Under the dust bin of a robot vacuum cleaner lies a shallow store for at least 100 ml of water, which soaks down into a mop pad; this part forms its roof and walls. Measured up from the separate ABS base that closes it, the ABS bin's floor rests at 9.5 mm and the chassis beside it begins at 9.8. The base is 274 mm wide, with its front edge 73 mm behind the cleaner's centre and a rear arc of 165 mm radius. A ridge on it, 1.2 mm high and 2.25 mm in from the edge, locates the walls. Four wick ports, 14 x 9 mm, at ±33 and ±69, 102 mm, and a 25 mm filler ring at 45, 141 stand up to 2.8 mm into the tank. At the rear middle a latch block needs a bay 42 mm wide that opens to 66 and starts at 138 mm. Its two 2.6 mm screws pass up into the bin at ±15, 145 mm, and a 4.5 mm spring at 0, 154. The bin has 3.1 mm holes at ±70, 90 mm, and a gate stub at 0, 112. Air must get in as water leaves, without spills. 50,000 a year.

Height is scarce, so the tank takes the whole plan. Under a 2.1 mm roof 7.4 mm remains, and over about 165 cm² that holds some 120 ml.

ABS welds to the ABS bin above and the base below, which makes tight seams without gaskets or screws. Two 3 mm pegs on the roof centre the bin for welding, and a small dimple clears its gate stub.

Three baffles, 1.4 mm thick, break up the surge as the cleaner turns. They stop short of the front and rear walls, so water still reaches every part.

The rear bay leaves the roof in place above the latch block, with holes for its two screws and the spring. A 1.5 mm hole lets air in, and a 9 mm seat round it takes a membrane that holds water back.

The part is an open tray, so a plain injection mould forms it, with 1° of draft on the outer walls.

The model, in build123d:

```python
"""Water tank. z is the height over the floor, so the base's top, where the brief's heights start, is at 6.2; +y is to the rear."""

from build123d import *

DRAFT = 1
CORNER = 1
ROOT = 0.5
CLEAR = 3
SIDES = (1, -1)
RIM_R = 165
BODY_R = 161
BIN_Z = (15.7, 68.3)
BIN_WALL = 2.1
CATCH_SPRING_Y = 154
TANK_X = 137
TANK_Y = 73
TANK_Z = (4.4, 6.2)
AIR_HOLE = (105, 95)  # in the top of the tank
NOTCH_X, NOTCH_Y, LATCH_SCREW = (21, 33), 138, (15, 145)
BIN_PEGS = [(-70, 90), (70, 90)]
BIN_GATE = (0, 112)


def both(points):
    return [(side * p[0], *p[1:]) for side in SIDES for p in points]


def outline(*corners):
    """A polygon; a third number rounds that corner."""
    with BuildSketch() as sketch:
        Polygon(*[c[:2] for c in corners], align=None)
        for x, y, radius in (c for c in corners if len(c) > 2):
            fillet(sketch.vertices().sort_by_distance((x, y, 0))[0], radius)
    return sketch.sketch


def rect(x0, x1, y0, y1, radius=0, grow=0):
    with BuildSketch() as sketch:
        with Locations(((x0 + x1) / 2, (y0 + y1) / 2)):
            size = abs(x1 - x0) + 2 * grow, abs(y1 - y0) + 2 * grow
            RectangleRounded(*size, radius + grow) if radius else Rectangle(*size)
    return sketch.sketch


def discs(d, *centres):
    with BuildSketch() as sketch:
        with Locations(*[c[:2] for c in centres or [(0, 0)]]):
            Circle(d / 2)
    return sketch.sketch


def rounded(shape, radius, *near):
    with BuildSketch() as sketch:
        add(shape)
        fillet([sketch.vertices().sort_by_distance((*p, 0))[0] for p in near], radius)
    return sketch.sketch


def prism(shapes, z0, z1, slope=DRAFT):
    """Sketches that lie at z0 and narrow by their draft on the way to z1."""
    solids = []
    for face in (f for shape in (shapes if isinstance(shapes, list) else [shapes]) for f in shape.faces()):
        solid = Solid.extrude(Pos(0, 0, z0) * face, (0, 0, z1 - z0))
        walls = [f for f in solid.faces() if abs(f.normal_at().Z) < 0.5]
        solids.append(solid.draft(walls, Plane((0, 0, z0), z_dir=(0, 0, z1 - z0)), slope) if slope else solid)
    return solids


def pad(shapes, z0, z1, slope=DRAFT):
    add(prism(shapes, z0, z1, slope))


def pocket(shapes, z0, z1, slope=DRAFT):
    add(prism(shapes, z0, z1, slope), mode=Mode.SUBTRACT)


def nooks(*levels, room=False):
    """The sharp inside edges so far, or those at these heights. On a room that will be cut away they are outside edges."""
    first, found = {}, ShapeList()
    for face in faces():
        for edge in face.edges():
            other = first.setdefault(edge, face)
            if other is not face and (not levels or any(all(abs((edge @ u).Z - z) < 0.001 for u in (0, 0.5, 1)) for z in levels)):
                turn = face.normal_at(edge @ 0.5).cross(other.normal_at(edge @ 0.5)).dot(edge % 0.5)
                if (turn if room else -turn) > 0.4:
                    found.append(edge)
    return found


def tank_plan(t=0):
    return rounded(rect(-TANK_X + t, TANK_X - t, TANK_Y + t, 200) & discs(2 * (RIM_R - t)), 8 - t, *both([(TANK_X, TANK_Y)]))


def latch_notch(grow=0, reach=RIM_R + 30):
    lean = (NOTCH_X[1] - NOTCH_X[0]) / (BODY_R - NOTCH_Y)
    return outline(*[(s * (NOTCH_X[0] + 1.1 * grow + lean * (y - NOTCH_Y)), y, *r) for s, y, r in ((-1, NOTCH_Y - grow, [4 + grow]), (1, NOTCH_Y - grow, [4 + grow]), (1, reach, []), (-1, reach, []))])


top, rim = BIN_Z[0], TANK_Z[1]
with BuildPart() as tank:
    pad(tank_plan() - (latch_notch(-0.5) - discs(2 * (RIM_R - 1.8))), rim, top)
    with BuildPart(mode=Mode.SUBTRACT):
        pad(rounded(tank_plan(BIN_WALL) - latch_notch(BIN_WALL), 1.3, *both([(NOTCH_X[1], BODY_R)])), rim, top - BIN_WALL)
        fillet(nooks(top - BIN_WALL, room=True), CORNER)
        pocket([rect(x - 0.7, x + 0.7, 84, 128) for x in (-50, 0, 50)], rim, top - BIN_WALL, -DRAFT)  # baffles
        fillet(nooks(top - BIN_WALL, room=True), ROOT)
    with BuildPart(mode=Mode.SUBTRACT):
        pad(latch_notch(), rim, top - BIN_WALL)
        fillet(nooks(top - BIN_WALL, room=True), ROOT)
    pocket([discs(CLEAR, *both([LATCH_SCREW])), discs(5.2, (0, CATCH_SPRING_Y))], rim, top, 0)
    pad(discs(3, *BIN_PEGS), top, top + 2, 2)
    pocket(discs(8, BIN_GATE), top, top - 0.6, 45)  # clears the bin's gate
    pocket(discs(1.5, AIR_HOLE), top - BIN_WALL, top, 0)
    pocket(discs(9, AIR_HOLE), top, top - 0.5, 0)  # seat of the vent's membrane

result = tank.part
```
